Four of these hang a pair of 600 mm slides between the posts of a 19-inch rack, one at each end of each slide.
- Posts: inner faces 700 to 800 mm apart. Holes 22.225 and 50.8 mm above and below the middle, 7.55 outside the edge of the opening. M5 screws come through plain holes from the far side of the post; no loose nuts.
- Height available: 177.8 mm.
- Slide: 42.5 high, with M4 x 4 screws on its centre line into 2.5 mm of thread. They are 9 and 125 from the front end, 22 and 128 from the rear end.
- Side space: 14.5 mm from the opening's edge to the chassis, of which the slide takes 12.7.
- Load: 205 N down at a front post, 55 N up at a rear one.
- The same part must serve all four corners.
- 80,000 a year, indoors.

A single folded piece does it: a channel over the slide and a flange on the post. At 80,000 a year it comes from a progressive die, in galvanised strip. The thickness is 1.5 mm, which fits the 1.8 mm left beside the slide and uses the 4 mm screws fully.

Two slots, 72 and 99 mm long with a 20 mm land between them, let either pair of screws slide 68 mm. With both ends that covers 673 to 809 mm between posts.

The channel is 43 mm inside, 0.25 clear of the slide a side, so its legs carry the weight and the screws only clamp the length. With the bracket drawn out, the slide starts 111 mm from the post. There 205 N bends the channel at about 22 MPa.

The flange is 115 high. Its four M5 holes are drawn into collars, for 3.1 mm of thread without nuts. They lie evenly about the middle, so the part fits every corner. Reliefs separate the channel legs from the flared web.

The part in CadQuery (millimetres):

```python
"""Bracket."""

import cadquery as cq

HOLE = 4.5
BRACKET_L, BRACKET_T, BRACKET_R, CHANNEL_W, CHANNEL_H = 251.5, 1.5, 1.2, 46, 10
FLANGE_L, FLANGE_W, FLANGE_NICK, FLARE_X, CORNER = 115, 15.5, 1, 10.5, 2
RACK_HOLES, RACK_OFFSET = [-50.8, -22.225, 22.225, 50.8], (465.1 - 450) / 2
RACK_THREAD, RACK_COLLAR_H = 5, 1.6  # M5
BRACKET_SLOTS = [(50, 122), (142, 241)]
BRACKET_BEND = BRACKET_T + BRACKET_R
NECK = CHANNEL_W / 2 - BRACKET_BEND
LEG_X, RELIEF = 47, 2  # the relief reaches the start of the bend

half, heel = FLANGE_L / 2, LEG_X - RELIEF

side = [(BRACKET_BEND, half), (FLARE_X, half), (heel, half + FLARE_X - heel), (heel, NECK), (LEG_X, NECK)]
web = (
    cq.Workplane("XY")
    .polyline(side + [(x, -y) for x, y in reversed(side)])
    .close()
    .extrude(BRACKET_T)
    .edges("|Z").edges(">Y or <Y").edges(">X")
    .fillet(2 * CORNER)
)

channel_l = BRACKET_L - LEG_X
channel_inside = (
    cq.Workplane("XY", origin=(LEG_X, 0, BRACKET_T))
    .box(channel_l, CHANNEL_W - 2 * BRACKET_T, CHANNEL_H, centered=(False, True, False))
    .edges("|X and <Z")
    .fillet(BRACKET_R)
)
channel = (
    cq.Workplane("XY", origin=(LEG_X, 0, 0))
    .box(channel_l, CHANNEL_W, CHANNEL_H, centered=(False, True, False))
    .edges("|X and <Z")
    .fillet(BRACKET_BEND)
    .cut(channel_inside)
    .edges("|Y and >Z")
    .fillet(CORNER)
)

bracket = web.union(channel)
for start, end in BRACKET_SLOTS:
    slot = cq.Workplane("XY").center((start + end) / 2, 0).slot2D(end - start, HOLE).extrude(BRACKET_T)
    bracket = bracket.cut(slot)

bend = (
    cq.Workplane("XZ")
    .moveTo(2 * BRACKET_BEND, BRACKET_T)
    .lineTo(BRACKET_BEND, BRACKET_T)
    .tangentArcPoint((0, -BRACKET_R), relative=False)
    .lineTo(0, BRACKET_T - 2 * BRACKET_BEND)
    .lineTo(BRACKET_T, BRACKET_T - 2 * BRACKET_BEND)
    .lineTo(BRACKET_T, -BRACKET_R)
    .tangentArcPoint((BRACKET_BEND, 0), relative=False)
    .lineTo(2 * BRACKET_BEND, 0)
    .close()
    .extrude(half - FLANGE_NICK, both=True)
)

flange = (
    cq.Workplane("XY", origin=(0, 0, BRACKET_T - FLANGE_W))
    .box(BRACKET_T, FLANGE_L, FLANGE_W - BRACKET_BEND, centered=(False, True, False))
    .edges("|X and <Z")
    .fillet(CORNER)
)

rack = cq.Workplane("YZ", origin=(0, 0, -RACK_OFFSET)).pushPoints([(y, 0) for y in RACK_HOLES])
collars = rack.circle((RACK_THREAD + BRACKET_T) / 2).extrude(BRACKET_T + RACK_COLLAR_H)
holes = rack.circle(RACK_THREAD / 2).extrude(BRACKET_T + RACK_COLLAR_H)

result = bracket.union(bend).union(flange).union(collars).cut(holes)
```
